Cap for the rear end of a wound stator tooth: it guides the coil and carries the board that joins the coils. Datum: rear end of the steel, tooth along y from the shaft axis, z away from the steel.
- Tooth: 4.4 wide, y 15.7 to 23.8. Its last 1.75 mm is cut back by 0.85 at both flanks and at the yoke. Toward the shaft it widens from y 15.7 to a shoe, 6 wide at y 14.7.
- Slot liner: 0.15 film along the flanks and the yoke's edge. It covers the skirts and ends at z 0.2.
- Coil: 0.45 wire, 3.7 high near the yoke and 2.8 near the shoe. Its ends rise at (0.4, 24.5) and (−4.9, 24.1) and must meet 0.8 holes in the board.
- Board: z 4.2 to 5.4, with a 1.35 hole at (2.6, 24.5).
- A rib of the motor frame, radius 2.2, passes one of the twelve caps at (5.7, 27.3). All caps are to be alike.
- Winding tension, 200 V drive, about 120 °C.
- 2.4 million a year.

Wire pulls hard on this cap while it is wound, and the board later rests on it. It is moulded in PBT-GF30 V0, which is stiff, insulating and slow to burn.

Two skirts, 0.8 thick and 1.7 long, drop into the cut-back steel and straddle the tooth, so the cap cannot swivel. The wire runs over a bridge 0.9 high with edges of 0.8 radius. The guide at the shoe is 3.2 high, above the 2.8 coil there. The outer guide rises to 4.2 and is the board's seat.

Two notches, 0.42 wide, pinch the 0.45 wire and hold both ends in line with their holes. A 1.2 stud finds the board's 1.35 hole and is heat-staked to a 2.2 head, which saves a screw. One outer corner is cut to a radius of 2.55 to pass the frame's rib, on every cap, so one mould serves all twelve.

The model, in CadQuery:

```python
"""Rear insulator. Its stud leads the connection board onto the coil's ends, and is heat-staked over it. It is drawn staked: the mould forms a straight stud, 1.2 thick and about 3 long, which fills the board's hole and the head."""

import math
import cadquery as cq

DRAFT = 0.5
TEETH = 12
BORE_D = 29
TOOTH_W, SLOT_TOP, SLOT_FOOT, SHOE_W, SHOE_T = 4.4, 23.8, 15.7, 6, 0.5
SKIRT_T, SKIRT_L, SKIRT_PLAY = 0.8, 1.7, 0.05  # the end sheets are cut back, so that the caps' skirts lie flush under the liner
LINER_T = 0.15
LIP_Y = 15.9
CROWN, CROWN_R = 0.9, 0.8  # the bridge that the wire runs over
GUIDE_W = 12.4
GUIDE_T = 1.4
GUIDE_H = 4.2
SHOE_GUIDE_W, SHOE_GUIDE_T, SHOE_GUIDE_H = 7.4, 1, 3.2
PLATE_R = 25.9
WIRE_NOTCH, WIRE_NOTCH_MOUTH = 0.42, 0.3  # pinches each end of the coil in line with its hole in the board
STAKE_AT, STAKE_D, STAKE_HEAD_D, STAKE_HEAD_H = (2.6, 24.5), 1.2, 2.2, 0.6
WIRE = 0.45
TURN_PITCH = 0.47
LEAD_R = 0.55
ROWS, SHORT_ROWS = 16, 9  # counted from the yoke
LAYERS = [range(ROWS), range(ROWS - 2, -1, -1), range(1, ROWS), range(ROWS - 2, -1, -1), range(1, SHORT_ROWS), range(SHORT_ROWS - 2, -1, -1)]
COIL_TOP = SLOT_TOP - LINER_T - 0.05
COIL_END = TOOTH_W + 2 * (LINER_T - CROWN_R) + 0.04
ROW_Y = [COIL_TOP - WIRE / 2 - row * TURN_PITCH for row in range(ROWS)]
LAYER_R = [CROWN_R + WIRE / 2 + layer * TURN_PITCH for layer in range(len(LAYERS))]
START_LEAD, FINISH_LEAD = (0.4, ROW_Y[0] + 2 * LEAD_R + 0.05), (-COIL_END / 2 - LAYER_R[-1], SLOT_TOP + 0.3)
RING_BOARD_T = 1.2
PAD_RIB_AT, PAD_RIB_R = (-8.7, 26.5), 2.1  # the frame's rib in the motor's own axes, and its radius at the thin end; one tooth's turn brings it to (5.7, 27.3) on this cap
PAD_RIB_ROOM = PAD_RIB_R + 0.45  # the rear caps and the connection board are notched to pass it


def lean(length, angle=DRAFT):
    return length * math.tan(math.radians(angle))


def shoe_y():
    return math.sqrt((BORE_D / 2) ** 2 - (SHOE_W / 2) ** 2)


def skirts():
    """Lines both sides of the tooth in the end sheets, from the shoe to the yoke's edge."""
    x, back, foot, top = TOOTH_W / 2, TOOTH_W / 2 - SKIRT_T, LIP_Y - SHOE_GUIDE_T, SLOT_TOP + SKIRT_T
    toe = back + (SHOE_W / 2 - back) * (SLOT_FOOT - foot) / (SLOT_FOOT - shoe_y() - SHOE_T)
    return (
        cq.Workplane("XY")
        .moveTo(toe + SKIRT_PLAY, foot)
        .lineTo(SHOE_GUIDE_W / 2, foot)
        .lineTo(SHOE_GUIDE_W / 2, LIP_Y)
        .lineTo(x, LIP_Y)
        .lineTo(x, SLOT_TOP)
        .lineTo(GUIDE_W / 2, SLOT_TOP)
        .lineTo(GUIDE_W / 2, top)
        .lineTo(back + 0.3, top)
        .tangentArcPoint((back, top - 0.3), relative=False)
        .lineTo(back, SLOT_FOOT + SKIRT_PLAY)
        .close()
        .extrude(-SKIRT_L)
        .mirror("YZ", union=True)
    )


def insulator_body():
    """Cap for one end of a tooth, on z = 0: a closed bridge for the wire between two guides, and two skirts that straddle the tooth."""
    bridge = (
        cq.Workplane("XY", origin=(0, (SLOT_TOP + LIP_Y) / 2, 0))
        .box(TOOTH_W, SLOT_TOP - LIP_Y + 1, CROWN, centered=(True, True, False))
        .edges("|Y and >Z")
        .fillet(CROWN_R)
    )
    plate = (
        cq.Workplane("XY")
        .circle(PLATE_R)
        .extrude(CROWN)
        .intersect(cq.Workplane("XY", origin=(0, SLOT_TOP, 0)).box(GUIDE_W, 5, CROWN, centered=(True, False, False)))
    )
    shoe_guide = (
        cq.Workplane("XY", origin=(0, LIP_Y - SHOE_GUIDE_T / 2, 0))
        .rect(SHOE_GUIDE_W, SHOE_GUIDE_T)
        .extrude(SHOE_GUIDE_H, taper=DRAFT)
    )
    return bridge.union(plate).union(shoe_guide).union(skirts())


def outer_guide(left, right):
    return (
        cq.Workplane("XY", origin=((left + right) / 2, SLOT_TOP + GUIDE_T / 2, 0))
        .rect(right - left, GUIDE_T)
        .extrude(GUIDE_H, taper=DRAFT)
    )


def notched_insulator():
    """The rear cap's guide has a notch for each end of the coil, and one corner is relieved for the frame's rib."""
    leads = [(x, SLOT_TOP) for x, _ in (START_LEAD, FINISH_LEAD)]
    crown = cq.Workplane("XY", origin=(0, 0, CROWN))
    notches = crown.pushPoints(leads).rect(WIRE_NOTCH, 3 * GUIDE_T).extrude(GUIDE_H)
    mouths = crown.pushPoints(leads).polygon(4, WIRE_NOTCH + 2 * WIRE_NOTCH_MOUTH).extrude(GUIDE_H)
    rib_room = cq.Workplane(
        obj=cq.Solid.makeCone(PAD_RIB_ROOM, PAD_RIB_ROOM + lean(GUIDE_H), GUIDE_H, pnt=cq.Vector(*PAD_RIB_AT, 0))
    ).rotate((0, 0, 0), (0, 0, 1), -360 / TEETH)
    return (
        insulator_body()
        .union(outer_guide(-GUIDE_W / 2, GUIDE_W / 2))
        .cut(notches)
        .cut(mouths)
        .cut(rib_room)
    )


stake = cq.Workplane("XY", origin=(*STAKE_AT, GUIDE_H)).circle(STAKE_D / 2).extrude(RING_BOARD_T)
stake_head = cq.Workplane(
    obj=cq.Solid.makeCone(
        STAKE_HEAD_D / 2, STAKE_HEAD_D / 2 - 0.3, STAKE_HEAD_H, pnt=cq.Vector(*STAKE_AT, GUIDE_H + RING_BOARD_T)
    )
)

result = notched_insulator().union(stake).union(stake_head)
```
